Please design the crossbar that ties the two side beams of a tracked teaching robot together and carries the pupils' equipment.

The beams' outer faces are 186 mm apart. Each beam has a flat top flange, 35 mm wide and 2 mm thick, with four 4.5 mm holes on a 16 mm square. The square's centre is 17 mm from the beam's outer face. The bar lies on the flanges and must keep the frame square when the tracks pull unequally.

One bar may have to carry all the equipment, 50 N at its middle, with less than 1 mm of sag. Equipment plates pick up four M3 screws on an 18 × 55 mm rectangle about the bar's centre, the 55 mm across the robot. Pupils handle the edges. We need 3,000 a year, for indoor use.

A flat strip is enough, so I laser-cut it from 5052-H32 sheet, tumble it to take off the burrs that hands would meet, and anodise it. At 3,000 a year a blanking die isn't needed.

Thickness follows from the sag. Between the inner screws the span is 136 mm. A strip 30 × 3 mm under 50 N sags 0.6 mm and sees 38 MPa. At 2 mm it would sag 1.9 mm and fail the limit.

The 30 mm width leaves 4.75 mm of metal outside the 4.5 mm screw holes. Using all four holes at each end lets the joint resist racking. The strip is 186 mm long, flush with the beams' outer faces, and its corners have a 1 mm radius. Four 3.4 mm clearance holes take the equipment screws. They lie away from the middle, where the bending is greatest.

The part in FreeCAD (millimetres):

```python
"""Crossbar."""

import FreeCAD as App
import Part
from FreeCAD import Vector

CLEAR_M3, CLEAR_M4 = 3.4, 4.5  # ISO 273 medium
FRAME_W = 186
BAR_W, BAR_T, BAR_CORNER = 30, 3, 1
BOLT_SQUARE, BOLT_INSET = 16, 17  # the four screws of a joint; their middle from the beam's back
SPARE_DX, SPARE_DY = 18, 55

bar = Part.makeBox(BAR_W, FRAME_W, BAR_T, Vector(-BAR_W / 2, -FRAME_W / 2, 0))
corners = [e for e in bar.Edges if e.BoundBox.ZLength > BAR_T / 2]
bar = bar.makeFillet(BAR_CORNER, corners)

holes = []
for joint_y in (-(FRAME_W / 2 - BOLT_INSET), FRAME_W / 2 - BOLT_INSET):
    for x in (-BOLT_SQUARE / 2, BOLT_SQUARE / 2):
        for dy in (-BOLT_SQUARE / 2, BOLT_SQUARE / 2):
            holes.append(Part.makeCylinder(CLEAR_M4 / 2, BAR_T + 2, Vector(x, joint_y + dy, -1)))
for x in (-SPARE_DX / 2, SPARE_DX / 2):  # for the user's equipment
    for y in (-SPARE_DY / 2, SPARE_DY / 2):
        holes.append(Part.makeCylinder(CLEAR_M3 / 2, BAR_T + 2, Vector(x, y, -1)))

result = bar.cut(holes)
Part.show(result)
```
